- Middle bar of a side guard rail on a lifting picker's platform. It closes the gap below the top rail.
- Datum: axis of the rail's front upright, a 20 mm tube that hangs from the top rail and ends 12 mm below the bar's axis. The rear upright, the same tube, is at 860 mm and runs down into the platform's edge.
- Two solid 20 mm legs stand between them at 120 and 490 mm. They may be cross-drilled.
- The bar runs level, 265 mm above the platform's floor.
- Someone may fall against it with 500 N at any point.
- Outdoors; the finished rail is coated as one.
- 400 a year.

The longest free span, between a leg and its neighbour, is 350 mm. If the ends gave no help, 500 N in the middle would bend the bar with 44 N·m. A 12 mm round bar in S355 then sees about 258 MPa; a 10 mm bar would see 446 MPa and stay bent. The front end is worse off, since its upright only hangs from the top rail. If that gave no help, 500 N at the bar's tip, 100 mm ahead of the first leg, would bend the bar with 50 N·m. At 12 mm that is about 295 MPa, still below the 355 MPa at which the steel yields. I choose 12 mm, solid, since a larger bar would take more out of the legs that it passes through.

It is one length of bar, sawn square at 840 mm. It threads through both legs and butts against the two uprights, so the legs are held in line while the rail is welded. A flat end meets the round tube with at most 2 mm of gap at its edges, which the weld fills, so the ends need no shaping.

The model, in build123d:

```python
"""Rail rod."""

from build123d import *

X = Vector(1, 0, 0)
UP = (Align.CENTER, Align.CENTER, Align.MIN)
RAIL_D = 20
ROD_D = 12
RAIL_X0 = 730
RAIL_X1 = 1590


def boss(start, along, d, length, mode=Mode.ADD):
    with Locations(Plane(Vector(start), z_dir=Vector(along))):
        Cylinder(d / 2, length, align=UP, mode=mode)


def hole(start, along, d, depth):
    boss(start, along, d, depth, Mode.SUBTRACT)


def round_tube(d, wall, length):
    """Round tube, or rod if there is no wall, along X and centred on the origin."""
    boss(-X * length / 2, X, d, length)
    if wall:
        hole(-X * length / 2, X, d - 2 * wall, length)


d = ROD_D
wall = 0
length = RAIL_X1 - RAIL_X0 - RAIL_D

with BuildPart() as tube:
    round_tube(d, wall, length)

result = tube.part
```
